Each forearm of a picking robot is a pair of parallel rods 160 mm apart, on ball joints that would let each rod spin about its own length. Halfway along, a brace has to keep the pair in one plane while the rods tilt together by up to 40 degrees either way. There each rod has a collar, 18 mm in diameter and 16 mm long, crossed by a fixed 4 mm pin that stands square to the plane of the pair. Springs elsewhere press the rods toward each other, which puts 54 N of steady compression into the brace. It moves with the arm, so it should be light, and it gets no grease. The yearly need is 75, three to a robot.

The brace is a strut with a fork at each end, its pin holes 160 mm apart. PA12 is light and runs dry on steel pins. Printing from powder makes both forks and the slim middle in one piece, without a mould for 75 a year.

Each fork has 4 mm cheeks, 18.6 mm apart, so a collar fits with 0.3 mm per side. Two cheeks on one pin keep the pin square to the brace, and that stops the rod from spinning. The throat reaches 25 mm inward from the pin. At 40 degrees the flank of a collar that ran on to the brace's edge would come to 9 x tan 40 + 9 / cos 40 = 19.3 mm there. The real collar ends sooner and the rod is thinner, so nothing touches.

Between the forks the body narrows to 12 x 18 mm to save weight. Its stress is 54 / 216 = 0.25 MPa, so handling sets this size, not the load. Holes of 4.3 mm give the pins free play.

CAD program (OpenSCAD, mm):

```openscad
// Rod stay. The brace across a pair of rods: a fork at each end, its pins along y.

$fn = 96;

PAIR = 160;
PIN_D = 4;
FORK_CHEEK = 4;
COLLAR_D = 18;
STAY_H = 18;
STAY_THROAT = 25;
STAY_W = 12;
BOTH = [-1, 1];

gap = COLLAR_D + 0.6;

module rounded_rectangle(size, r) {
    offset(r = r)
        square([size[0] - 2 * r, size[1] - 2 * r], center = true);
}

module blank() {
    rotate([90, 0, 0])
        linear_extrude(height = gap + 2 * FORK_CHEEK, center = true)
            hull()
                for (s = BOTH)
                    translate([0, s * PAIR / 2])
                        circle(d = STAY_H);
}

// The fork throats and the waist on both sides, seen along x
module cutouts() {
    rotate([90, 0, 90])
        linear_extrude(height = 2 * STAY_H, center = true)
            for (s = BOTH) {
                translate([0, s * PAIR / 2])
                    rounded_rectangle([gap, 2 * STAY_THROAT], 4);
                translate([s * (STAY_W / 2 + 15), 0])
                    rounded_rectangle([30, PAIR - 2 * STAY_THROAT - 12], 10);
            }
}

module pin_holes() {
    for (s = BOTH)
        translate([0, 0, s * PAIR / 2])
            rotate([90, 0, 0])
                cylinder(d = PIN_D + 0.3, h = 2 * gap, center = true);
}

difference() {
    blank();
    cutouts();
    pin_holes();
}
```
